The control box on our bench oven needs its front, top and rear, 400 a year. Floor and end plates exist: 600 long, y −98.2 to 99, up to z 160, upper corners cut at 45° from z 146. The electronics give off some 50 W. Datum: mid-length, centreline, underside; the front is −y.

M4 threads wait behind the rear at x ±290, z 35 and 125, and under the top at x −250 and 289, y 0.

The front carries, at (x, z):
- a controller, cut-out 68 square, at (−101, 79);
- two snap-in rockers, cut-outs 22 × 28, at (46, 72) and (79, 72);
- three potentiometers, bush 8, at x −39, 8 and 118, z 73, each with a locating lug of 3, 9 to the right;
- a facing plate, 3 mm rivets at x ±145, z 29 and 119.

An M5 earth stud goes in the rear at (−215, 80). The cover must lift off for service.

Front, top and rear are one sheet, so the cover lifts off whole after six screws. It is 1 mm DC01 steel, laser cut, folded and powder coated.

The cover is 200 mm wide and 161 mm high, with 16 mm bevels that follow the end plates' cut corners. Inside it measures 198 mm against 197.2 mm of box. Since it is screwed at the rear, the 0.8 mm of play falls at the front, where no screw has to line up.

For the 50 W, the rear wall has two rows of forty slots, 6 × 36 mm. Cool air enters the lower row and warm air leaves by the upper. Each slot opens 208 mm², so together they give 167 cm². The earth stud's hole fits between the rows.

The front has the cut-outs as given, 8.6 mm holes for the bushes and 3.5 mm holes for the lugs that stop the potentiometers from turning.

The model, in FreeCAD:

```python
"""Box cover."""

from math import radians, tan
import FreeCAD as App
import Part
from FreeCAD import Vector

SHEET = 1
CLEAR = 5
VENT_W, VENT_H, VENT_PITCH = 6, 36, 12
BOTH = (-1, 1)
BOX_L = 600
BOX_W = 200
BOX_H = 161
BEVEL = 16
COVER_SCREW_X, COVER_SCREW_Z, TOP_SCREWS = 290, (35, 125), [(-250, 0), (289, 0)]
BOX_VENTS = 40
BOX_VENT_RISE = 86
FASCIA_W, FASCIA_H, FASCIA_Z = 300, 100, 74
RIVETS = [(x * (FASCIA_W / 2 - 5), y * (FASCIA_H / 2 - 5)) for x in BOTH for y in BOTH]
CONTROLLER_AT, CONTROLLER_CUT = (-101, 5), 68  # IEC 61554 cut-out for 72 x 72
KNOBS = [(x, -1) for x in (-39, 8, 118)]
POT_LUG = 9  # keeps a potentiometer from turning
ROCKERS = [(46, -2), (79, -2)]
ROCKER_CUT = (22, 28)
COVER_EARTH_AT = (-215, 80)

y = BOX_W / 2


def hood(inset, radius):
    """Solid hood, its walls and top set in from the outside of the cover."""
    side, top = y - inset, BOX_H - inset
    bevel = BEVEL - inset * (1 - tan(radians(22.5)))
    outline = [(side, 0), (side, top - bevel), (side - bevel, top), (bevel - side, top), (-side, top - bevel), (-side, 0), (side, 0)]
    profile = Part.Face(Part.makePolygon([Vector(-BOX_L / 2, v, w) for v, w in outline]))
    solid = profile.extrude(Vector(BOX_L, 0, 0))
    bends = [e for e in solid.Edges if e.BoundBox.XLength > BOX_L / 2 and e.BoundBox.ZMin > BOX_H / 2]
    return solid.makeFillet(radius, bends)


def place(plane, shapes):
    """Shapes drawn on XY, moved to the plane."""
    compound = Part.makeCompound(shapes)
    compound.Placement = plane
    return compound


def pierce(plane, d, points):
    """Cutters for holes through the sheet that lies at the plane."""
    return place(plane, [Part.makeCylinder(d / 2, 4 * SHEET, Vector(u, v, -2 * SHEET)) for u, v in points])


def cutout(plane, w, h, points):
    """Cutters for rectangular openings, centred on the points."""
    return place(plane, [Part.makeBox(w, h, 4 * SHEET, Vector(u - w / 2, v - h / 2, -2 * SHEET)) for u, v in points])


def slots(plane, points):
    """Cutters for upright vent slots, centred on the points."""
    r = VENT_W / 2
    h = VENT_H / 2 - r
    wire = Part.Wire([
        Part.Arc(Vector(r, h, 0), Vector(0, h + r, 0), Vector(-r, h, 0)).toShape(),
        Part.LineSegment(Vector(-r, h, 0), Vector(-r, -h, 0)).toShape(),
        Part.Arc(Vector(-r, -h, 0), Vector(0, -h - r, 0), Vector(r, -h, 0)).toShape(),
        Part.LineSegment(Vector(r, -h, 0), Vector(r, h, 0)).toShape(),
    ])
    slot = Part.Face(wire).extrude(Vector(0, 0, 4 * SHEET))
    return place(plane, [slot.translated(Vector(u, v, -2 * SHEET)) for u, v in points])


upright = App.Rotation(Vector(1, 0, 0), 90)
front = App.Placement(Vector(0, -y, FASCIA_Z), upright)
rear = App.Placement(Vector(0, y, 0), upright)
top = App.Placement(Vector(0, 0, BOX_H), App.Rotation())

panel_cutouts = [
    cutout(front, CONTROLLER_CUT, CONTROLLER_CUT, [CONTROLLER_AT]),
    cutout(front, *ROCKER_CUT, ROCKERS),
    pierce(front, 8.6, KNOBS),
    pierce(front, 3.2, RIVETS),
]
vents = slots(
    rear,
    [
        ((i - (BOX_VENTS - 1) / 2) * VENT_PITCH, COVER_EARTH_AT[1] + s * BOX_VENT_RISE / 2)
        for i in range(BOX_VENTS)
        for s in BOTH
    ],
)

cover = hood(0, 2 * SHEET).cut(hood(SHEET, SHEET))
for cutter in panel_cutouts + [
    pierce(rear, CLEAR, [(s * COVER_SCREW_X, z) for s in BOTH for z in COVER_SCREW_Z]),
    pierce(rear, 5, [COVER_EARTH_AT]),
    pierce(top, CLEAR, TOP_SCREWS),
    pierce(front, 3.5, [(u + POT_LUG, v) for u, v in KNOBS]),
    vents,
]:
    cover = cover.cut(cutter)

result = cover
Part.show(result)
```
